This part joins a robot's arm house to its rolling upper arm, and holds the roll axis's bearings and reducer. Datum: the roll axis and the arm house's front face, 176 mm wide; depths run forward.

- Arm house: M8 threads at ±78 across, −55 and +77 up; 8 mm dowels at (−74, −77) and (77, 91).
- A 10 mm motor plate, 165 mm wide near the axis and narrowing to 116 at its foot, 81 below the axis, and to 130 at its top, 105 above it, lies inside the joint on four M5 screws at (±50, −71) and (±73, 34), with 49 mm pinions 69 mm from the axis, at 63° and 117°.
- Reducer: 120 mm pilot, 142 mm flange seated at 58, twelve M5 on 132.
- Bearing pair, 100 mm outside, from 102 to 134, held by a clamp ring with eight M4 on 109.
- Shaft seal 100 x 7, its front at 146.
- Cable bracket at 97, with M6 at (−62, −76) and (−38, −89).
- Bending about 140 N m, double in an emergency stop; twist 216 N m.
- Grease inside. 400 a year.

The shape is a box that narrows to a round nose, hollow from end to end, with several bores on one axis. At 400 a year that suits a sand casting in A356 on one core. Below the hollow, though, the box is solid and over 50 mm thick, beside side walls of 15 mm: the foundry must feed or chill it there, or it shrinks porous round the threads.

Accuracy matters most between bearings and reducer. The reducer's face and pilot and the bearing seat are therefore all bored from the joint side in one clamping. The seat ends at a 5 mm rib, whose 90 mm hole stays as cast: the outer rings stop against its rear, and the seal sits in front of it. The seat begins at 103, so the rings stand 1 mm proud and the clamp ring presses on them, not on the housing.

The nose is 156 to 164 mm across, so at least 28 mm of metal surrounds the bearings.

Four pockets outside let the M8 heads bear on a 20 mm flange. One dowel has a round hole and the other a slot, which fixes the angle without fighting over their distance. The motor plate lies in a recess 10 mm deep. Two M10 x 1 ports on one side serve for grease.

The part in CadQuery (millimetres):

```python
"""Gear housing. x runs forward, y across and z up; the arm house's front face lies at x = 144, and the roll axis at y = 0, z = 115."""

import math
import cadquery as cq

PITCH = {4: 0.7, 5: 0.8, 6: 1}


class Hub(tuple):
    """A round corner (a, b, r), given by its centre and radius."""


DRAFT = 1.5
SLOPE = math.tan(math.radians(DRAFT))
LEAD = 0.5  # lead-in chamfers
SLOT_TRAVEL = 1  # by which a dowel's slot is longer than wide
SNUG = 0.012  # M6 round a bearing
ELBOW_RISE = 115
AXIS_4 = (0, ELBOW_RISE)
HOUSE_SIDE = 88
HOUSE_FRONT = 144
GEAR_HOUSING_SCREWS = [(-78, 60), (-78, 192), (78, 60), (78, 192)]
GEAR_HOUSING_DOWELS = [(-74, 38), (77, 206)]
GEAR_BOX_FRONT, NOSE_END, MOTOR_PLATE, UNIT_4_SEAT = 200, 290, 10, 202
MAIN_BEARING, MAIN_BEARING_AT, CLAMP_GAP = (70, 100, 16), (246, 262), 1
MAIN_SHOULDER, ARM_SEAL = MAIN_BEARING_AT[1] + MAIN_BEARING[2], (80, 100, 7)
CLAMP_SEAT = MAIN_BEARING_AT[0] + CLAMP_GAP
MOTOR_ANGLES = (117, 63)
WRIST_MOTORS = [(69 * math.cos(math.radians(a)), ELBOW_RISE + 69 * math.sin(math.radians(a))) for a in MOTOR_ANGLES]
GEAR_BOX_OUTLINE = [(-HOUSE_SIDE, 229, 26), (-HOUSE_SIDE, -3, 26), (-20, -3, 60), (HOUSE_SIDE, 24, 24), (HOUSE_SIDE, 229, 26)]
GEAR_NOSE = [(0, 195), (85, 195), (85, GEAR_BOX_FRONT), (82, GEAR_BOX_FRONT + 4, 6), (78, NOSE_END + 3), (0, NOSE_END + 3)]
GEAR_ROOM_4 = [(0, 138), (73, 138), (72.5, UNIT_4_SEAT - 3), (56, UNIT_4_SEAT - 3), (56, 244), (45, 244), (45, 296), (0, 296)]
MOTOR_PLATE_OUTLINE = [(-58, 34, 12), (58, 34, 12), (83, 110, 30), (78, 162, 20), (65, 220, 12), (-65, 220, 12), (-78, 162, 20), (-83, 110, 30)]
PLATE_SCREWS = [(-50, 44), (50, 44), (-73, 149), (73, 149)]
CABLE_BRACKET_SEAT = 241
CABLE_BRACKET_SCREWS = [(-62, 39), (-38, 26)]


def outline(plane, corners, inset=0):
    """Draws an outline of (a, b), (a, b, radius) or hubs on a workplane."""
    pairs = list(zip(corners, corners[1:] + corners[:1]))
    if sum(p[0] * q[1] - q[0] * p[1] for p, q in pairs) < -1e-6:
        return outline(plane, corners[::-1], inset)
    headings = []
    for p, q in pairs:
        step = (p[2] if isinstance(p, Hub) else 0) - (q[2] if isinstance(q, Hub) else 0)
        headings.append(math.atan2(q[1] - p[1], q[0] - p[0]) + math.asin(step / math.dist(p[:2], q[:2])))
    drawn = plane
    for k, corner in enumerate(corners):
        before = headings[k - 1]
        turn = (headings[k] - before) % math.tau
        if not isinstance(corner, Hub) and turn > math.pi:
            turn -= math.tau
        normals = [cq.Vector(math.sin(before + turn * f), -math.cos(before + turn * f)) for f in (0, 0.5, 1)]
        centre = cq.Vector(corner[0], corner[1])
        if isinstance(corner, Hub):
            radius = corner[2] - inset
        else:
            # hollow corners have a negative radius
            side = math.copysign(1, turn)
            radius = side * max(corner[2] - side * inset, 0.5) if any(corner[2:]) else 0
            centre = centre - normals[1] * ((inset + radius) / math.cos(turn / 2))
        start, middle, end = [centre + n * radius for n in normals]
        drawn = drawn.lineTo(start.x, start.y) if k else drawn.moveTo(start.x, start.y)
        if radius:
            drawn = drawn.threePointArc(middle, end)
    return drawn.close()


def across(level):
    """The workplane square to the roll axis."""
    return cq.Workplane("YZ", origin=(level, 0, 0))


def turned(profile, a=0, b=0):
    """Revolves an outline of (radius, level)."""
    return outline(cq.Workplane("YX", origin=(0, a, b)), profile).revolve(360, (0, 0, 0), (0, 1, 0))


def drafted(corners, start, end, parting):
    """A cast body that has its outline at the parting and draft away from it."""
    sections = [outline(across(level), corners, SLOPE * abs(level - parting)).val() for level in (start, end)]
    return cq.Workplane(obj=cq.Solid.makeLoft(sections, True))


def blind(places, d, depth, pilot, deep):
    """Equal holes that end in the drill's point."""
    profile = [(0, 0), (d / 2, 0), (d / 2, depth)]
    if deep > depth:
        profile += [(pilot / 2, depth), (pilot / 2, deep)]
    profile.append((0, deep + pilot / 2 * math.tan(math.radians(20))))
    hole = cq.Workplane("XZ").polyline(profile).close().revolve(360, (0, 0, 0), (0, 1, 0)).val()
    return places.eachpoint(lambda place: hole.moved(place), True)


def tapped(places, d, depth):
    return blind(places, d, depth, d - PITCH[d], depth + 2 * PITCH[d])


# gear housing skin
gear_box = drafted(GEAR_BOX_OUTLINE, HOUSE_FRONT - 3, GEAR_BOX_FRONT, HOUSE_FRONT - 3).faces(">X").edges().fillet(6)
gear_box = gear_box.union(turned(GEAR_NOSE, *AXIS_4))
lug = drafted([Hub((*p, 12)) for p in CABLE_BRACKET_SCREWS] + [Hub((-34, 56, 14))], 190, CABLE_BRACKET_SEAT + 3, 190)

# fillet where the cable bracket's lug meets the gear box and the nose
own_edges = cq.Compound.makeCompound(gear_box.edges().vals() + lug.edges().vals())
housing = (
    gear_box.union(lug)
    .edges()
    .filter(lambda e: own_edges.distance(cq.Vertex.makeVertex(*e.positionAt(0.5).toTuple())) > 1e-4)
    .fillet(3)
)
for y, z in GEAR_HOUSING_SCREWS:
    housing = housing.cut(drafted([Hub((y, z, 9.5)), Hub((1.3 * y, z, 15))], HOUSE_FRONT + 22, 206, 206))

# gear housing room
room = turned(GEAR_ROOM_4, *AXIS_4)
for spot in WRIST_MOTORS:
    room = room.union(turned([(0, 138), (32, 138), (31, 191, 5), (0, 191)], *spot))
housing = housing.cut(room)

# joint face, motor plate recess and dowel slot
housing = housing.cut(across(HOUSE_FRONT - 3).center(0, 113.5).rect(208, 263).extrude(3))
housing = housing.cut(outline(across(HOUSE_FRONT), MOTOR_PLATE_OUTLINE).extrude(MOTOR_PLATE))
first, second = GEAR_HOUSING_DOWELS
# The slot points at the first dowel, so it holds the angle and leaves their distance free.
heading = math.degrees(math.atan2(second[1] - first[1], second[0] - first[0]))
housing = housing.cut(across(HOUSE_FRONT).pushPoints([second]).slot2D(8 + SLOT_TRAVEL, 8, heading).extrude(11))

# nose, then reducer face, reducer pilot, bearing seat and seal seat
housing = housing.cut(across(NOSE_END).pushPoints([AXIS_4]).circle(82).extrude(3))
bearing_r, seal_r = (MAIN_BEARING[1] - SNUG) / 2, ARM_SEAL[1] / 2
bores = [
    (0, UNIT_4_SEAT - 3), (72, UNIT_4_SEAT - 3), (72, UNIT_4_SEAT),
    (60 + LEAD, UNIT_4_SEAT), (60, UNIT_4_SEAT + LEAD), (60, CLAMP_SEAT),
    (bearing_r + LEAD, CLAMP_SEAT), (bearing_r, CLAMP_SEAT + LEAD), (bearing_r, MAIN_SHOULDER),
    (45, MAIN_SHOULDER), (45, NOSE_END - ARM_SEAL[2]),
    (seal_r, NOSE_END - ARM_SEAL[2]), (seal_r, NOSE_END - LEAD), (seal_r + LEAD, NOSE_END), (0, NOSE_END),
]
housing = housing.cut(turned(bores, *AXIS_4))

# cable bracket pad
housing = housing.cut(outline(across(CABLE_BRACKET_SEAT), [Hub((*p, 14)) for p in CABLE_BRACKET_SCREWS]).extrude(3))

# M8 clearance and seats
housing = housing.cut(across(HOUSE_FRONT).pushPoints(GEAR_HOUSING_SCREWS).circle(4.5).extrude(22))
housing = housing.cut(across(HOUSE_FRONT + 20).pushPoints(GEAR_HOUSING_SCREWS).circle(7.5).extrude(2.5))

# threads of the motor plate and the cable bracket, and the round dowel hole
housing = housing.cut(tapped(across(HOUSE_FRONT + MOTOR_PLATE).pushPoints(PLATE_SCREWS), 5, 14))
bracket_face = cq.Workplane("ZY", origin=(CABLE_BRACKET_SEAT, 0, 0))
housing = housing.cut(tapped(bracket_face.pushPoints([(z, y) for y, z in CABLE_BRACKET_SCREWS]), 6, 12))
housing = housing.cut(blind(across(HOUSE_FRONT).pushPoints([first]), 8, 11, 7.8, 12))

# threads of the reducer and the clamp ring
housing = housing.cut(tapped(cq.Workplane("YZ", origin=(UNIT_4_SEAT, *AXIS_4)).polarArray(66, 15, 360, 12), 5, 14))
housing = housing.cut(tapped(cq.Workplane("YZ", origin=(CLAMP_SEAT, *AXIS_4)).polarArray(54.5, 0, 360, 8), 4, 13))

# plug threads and oil ways, for semi-fluid grease
for radius, depth in [(5, 11), (4.5, 26.5)]:
    ports = cq.Workplane("XZ", origin=(0, HOUSE_SIDE - 0.5, 0)).pushPoints([(180, 85), (180, 170)])
    housing = housing.cut(ports.circle(radius).extrude(depth))

# zero mark
mark = cq.Workplane("XZ", origin=(0, 78.5, 0)).pushPoints([(NOSE_END - 6, ELBOW_RISE)])
housing = housing.cut(blind(mark, 4, 2.5, 4, 2.5))

result = housing
```
